An electrical cabinet on a grinder has a wrapped sheet body that is open at top and bottom. Design one plate that closes either end.

Measure from the body's rear left corner, seen from above. The body is 900 mm wide and 320 mm deep, with outer corners of 4 mm radius. At the front, flanges 25 mm wide run in from both sides, and from their inner edges lips stand 16 mm further forward. These lips press into a foam seal on the door; the seal needs the same kind of edge along top and bottom.

A heavy cable enters through an M40 gland at 800 mm across and 185 mm forward, at the bottom for the supply and at the top for the main motor. Mist and dust must stay out. Each cabinet takes two, so 50 a year.

Top and bottom take different cables, but both glands sit at the same place. One plate therefore serves both ends.

Its outline is 900 x 320 mm with the body's own 4 mm corners, so its edge lies flush with the walls and can be welded all round. At the front a tongue, 850 mm wide, runs on 16 mm. It starts and ends where the body's upright lips stand, and completes their frame: the door's foam then meets one continuous edge.

The sheet is 2 mm DC01. The tongue's edge is thin enough to sink into the foam, and the sheet can be welded to the body without great distortion. The gland's hole is 40.5 mm, which lets the M40 thread pass and be held by a nut inside.

Everything lies in one plane, so the plate is simply cut by laser and needs no bend.

CAD program (build123d, mm):

```python
"""Cabinet end, drawn from the machine's zero: the body's rear left corner is at x = 1500, y = 660; x runs across and y forward."""

import math
from build123d import *

BASE_Y = 660
CABINET_X = (1500, 2400)
CABINET_Y = 980
CABINET_T = 2
CABINET_RIM = 25
CABINET_LIP_Y = CABINET_Y + 16
SPINDLE_ENTRY = (2300, 845)
M40X15 = (40, 1.5)
UP = (0, 0, 1)
RIGHT = (1, 0, 0)
BACK = (0, 1, 0)


def inset(span, by):
    return span[0] + by, span[1] - by


CUT = Mode.SUBTRACT
AXES = {"X": RIGHT, "Y": BACK, "Z": UP}


def across(axis, level):
    """The sketch plane square to an axis. Its coordinates are (y, z), (x, z) or (x, y)."""
    return {"X": Plane.YZ.offset(level), "Y": Plane.XZ.offset(-level), "Z": Plane.XY.offset(level)}[axis]


def blended(points, radii, closed):
    """Lines through the points, with an arc at each corner that has a radius."""
    corners = []
    for k, (p, r) in enumerate(zip(points, radii)):
        if not r:
            corners.append((p, None, p))
            continue
        a, b = (points[k - 1] - p).normalized(), (points[(k + 1) % len(points)] - p).normalized()
        half = math.radians(a.get_angle(b)) / 2
        corners.append((p + a * (r / math.tan(half)), p + (a + b).normalized() * (r / math.sin(half) - r), p + b * (r / math.tan(half))))
    edges = []
    for k, (start, middle, end) in enumerate(corners):
        if middle is not None:
            edges.append(Edge.make_three_point_arc(start, middle, end))
        following = corners[(k + 1) % len(corners)][0]
        if (closed or k < len(corners) - 1) and (following - end).length > 1e-6:
            edges.append(Edge.make_line(end, following))
    return Wire(edges)


def outline(points):
    """A face from corners (u, v) or (u, v, radius)."""
    if sum(a[0] * b[1] - a[1] * b[0] for a, b in zip(points, points[1:] + points[:1])) < 0:
        points = points[::-1]
    return Face(blended([Vector(*p[:2]) for p in points], [p[2] if len(p) > 2 else 0 for p in points], True))


def rect(us, vs, r=0):
    return [(us[0], vs[0], r), (us[1], vs[0], r), (us[1], vs[1], r), (us[0], vs[1], r)]


def prism(axis, span, section, mode=Mode.ADD):
    """Extrudes corners, or a sketch, over a span of an axis."""
    section = outline(section) if isinstance(section, list) else section
    extrude(across(axis, min(span)) * section, abs(span[1] - span[0]), dir=AXES[axis], mode=mode)


def block(xs, ys, zs, mode=Mode.ADD):
    with Locations((min(xs), min(ys), min(zs))):
        Box(abs(xs[1] - xs[0]), abs(ys[1] - ys[0]), abs(zs[1] - zs[0]), align=Align.MIN, mode=mode)


def boss(axis, span, d, *places, mode=Mode.ADD):
    """Cylinders along an axis, at the origin or at the places given."""
    plane = across(axis, sum(span) / 2)
    with Locations(*[plane.location * Pos(*p) for p in places or [(0, 0)]]):
        Cylinder(d / 2, abs(span[1] - span[0]), mode=mode)


def bore(axis, span, d, *places):
    boss(axis, span, d, *places, mode=CUT)


with BuildPart() as end:
    prism("Z", (0, CABINET_T), rect(CABINET_X, (BASE_Y, CABINET_Y), 2 * CABINET_T))
    block(inset(CABINET_X, CABINET_RIM), (CABINET_Y, CABINET_LIP_Y), (0, CABINET_T))
    bore("Z", (0, CABINET_T), M40X15[0] + 0.5, SPINDLE_ENTRY)

result = end.part
```
